The safety scanner at the leading end of a driverless cart stands upright below a horizontal steel plate, and its optics look out above that plate. It needs a holder that also shields it from below. Measure from the scanner's vertical axis and the plate's underside.

- Scanner: 0.27 kg, 60 mm square. Its base lies 49 mm below the plate and has three M3 threads, 7 deep, on a 17 mm radius.
- Two M12 plugs, 15 mm across and 19 mm apart, leave its right side 28 mm below the plate, centred 4 mm behind the axis. Their sockets stand 14 mm out of that side, on a socket plate 4 mm thick.
- Tapped M5 holes in the plate: 54 to each side, 6 and 26 ahead of the axis.
- The scanner must tilt 1.5° any way for levelling, then stay locked.
- Gearboxes begin 34 behind the axis. The cart's end is 38 ahead.
- Keep 60 mm of ground clearance; the plate's underside is at 135.
- 30 a year.

A stirrup does both jobs: its floor carries the scanner and takes what strikes from below, and its two walls hang from the plate. It is one strip of 3.04 mm S235, 66 mm deep, laser-cut, bent four times and zinc plated.

The walls are 76 mm apart inside, 8 mm clear of the scanner's body on each side and 4 mm clear of its socket plate. The sockets reach through the right wall, so the scanner slides in from the front, 7 mm to the left of its place, and then moves right. Its optics stand above the plate, so this is done before the stirrup is hung. The floor lies 1.5 mm below the scanner's base. At 1.5° the base's corners, 42 mm out, move 1.1 mm, so it doesn't touch.

For levelling, three M3 screws on the 17 mm radius pull the scanner down, and three M4 set screws on a 25 mm radius push it up. Tightened against each other, they lock. The M4 threads are cut straight in the sheet.

Only the right wall has a window, a 42 × 20 mm slot, which passes both plugs: together they span 34 mm. The flanges turn outward, so the M5 screws are reached from below. The front plug runs right under one of them, so they are tightened before the plugs go on. The underside stays 81 mm above the floor, and the ends of the set screws 78 mm.

CAD program (FreeCAD, mm):

```python
"""Scanner guard. A stirrup under the steel plate. The leading scanner stands in it, and its plugs pass the window.
x runs to the right from the scanner's axis, y ahead from the strip's middle, which is 3 ahead of that axis, and z up from the ground: the plate's underside is at z = 135."""

import math
import FreeCAD as App
import Part
from FreeCAD import Vector

SIDES = (-1, 1)
DOWN = Vector(0, 0, -1)
FORE = Vector(0, 1, 0)
RIGHT = Vector(1, 0, 0)
CLEAR = {3: 3.4, 4: 4.5, 5: 5.5, 6: 6.6, 8: 9, 10: 11}
DECK_T = 3.04
DRIVE_DECK_Z = 135
SCANNER_BEAM = 68
PULL_R = 17
PUSH_R = 25
LEVEL_GAP = 1.5
SOCKET_RISE = 21
SOCKET_SIDE_Y = -4
SCANNER_Y = 404
BEAM_Z = 154
SCANNER_FOOT = BEAM_Z - SCANNER_BEAM
GUARD_X, GUARD_Y, GUARD_FLANGE, GUARD_WINDOW = 38, (374, 440), 26, (42, 20)
GUARD_SCREWS = [(s * 54, y) for s in SIDES for y in (410, 430)]
BEND_R = 3


def drill(holes):
    """Tapped holes are drawn at their major diameter."""
    return [Part.makeCylinder(d / 2, DECK_T, point, DOWN) for point, d in holes]


def round_bends(sheet, corners, radius):
    """Rounds the edges along y that pass through the section's corners."""
    middles = [Vector(x, 0, z) for x, z in corners]
    edges = [e for e in sheet.Edges if any(e.CenterOfMass.distanceToPoint(m) < 0.01 for m in middles)]
    return sheet.makeFillet(radius, edges)


def slot(centre, length, width):
    """A slot's face across x, with its length along y."""
    a, r = (length - width) / 2, width / 2

    def p(y, z):
        return centre + Vector(0, y, z)

    return Part.Face(Part.Wire([
        Part.LineSegment(p(-a, -r), p(a, -r)).toShape(),
        Part.Arc(p(a, -r), p(a + r, 0), p(a, r)).toShape(),
        Part.LineSegment(p(a, r), p(-a, r)).toShape(),
        Part.Arc(p(-a, r), p(-a - r, 0), p(-a, -r)).toShape(),
    ]))


def trio(radius):
    """Three places round the scanner's axis, 120 degrees apart."""
    return [(radius * math.cos(math.radians(a)), radius * math.sin(math.radians(a))) for a in range(90, 360, 120)]


def levelling_holes(y, z):
    """In the sheet behind a scanner's base: three screws draw the scanner against three set screws."""
    return [(Vector(a, y + b, z), d) for radius, d in ((PULL_R, CLEAR[3]), (PUSH_R, 4)) for a, b in trio(radius)]


GUARD_MID, GUARD_FLOOR = sum(GUARD_Y) / 2, SCANNER_FOOT - LEVEL_GAP
GUARD_SIDE = [(GUARD_X + GUARD_FLANGE, DRIVE_DECK_Z), (GUARD_X, DRIVE_DECK_Z), (GUARD_X, GUARD_FLOOR)]
GUARD_BACK = [
    (GUARD_X + GUARD_FLANGE, DRIVE_DECK_Z - DECK_T),
    (GUARD_X + DECK_T, DRIVE_DECK_Z - DECK_T),
    (GUARD_X + DECK_T, GUARD_FLOOR - DECK_T),
]
GUARD_HOLES = levelling_holes(SCANNER_Y - GUARD_MID, GUARD_FLOOR)

width = GUARD_Y[1] - GUARD_Y[0]
line = GUARD_SIDE + [(-x, z) for x, z in GUARD_SIDE[::-1]]
back = GUARD_BACK + [(-x, z) for x, z in GUARD_BACK[::-1]]
points = [Vector(x, -width / 2, z) for x, z in line + back[::-1]]
part = Part.Face(Part.makePolygon(points + points[:1])).extrude(FORE * width)
part = round_bends(part, [line[2], line[3], back[1], back[4]], BEND_R)
part = round_bends(part, [line[1], line[4], back[2], back[3]], BEND_R + DECK_T)

window_centre = Vector(GUARD_X, SCANNER_Y + SOCKET_SIDE_Y - GUARD_MID, SCANNER_FOOT + SOCKET_RISE)
window = slot(window_centre, *GUARD_WINDOW).extrude(RIGHT * DECK_T)
screw_holes = [(Vector(x, y - GUARD_MID, DRIVE_DECK_Z), CLEAR[5]) for x, y in GUARD_SCREWS]

result = part.cut([window] + drill(GUARD_HOLES + screw_holes))
Part.show(result)
```
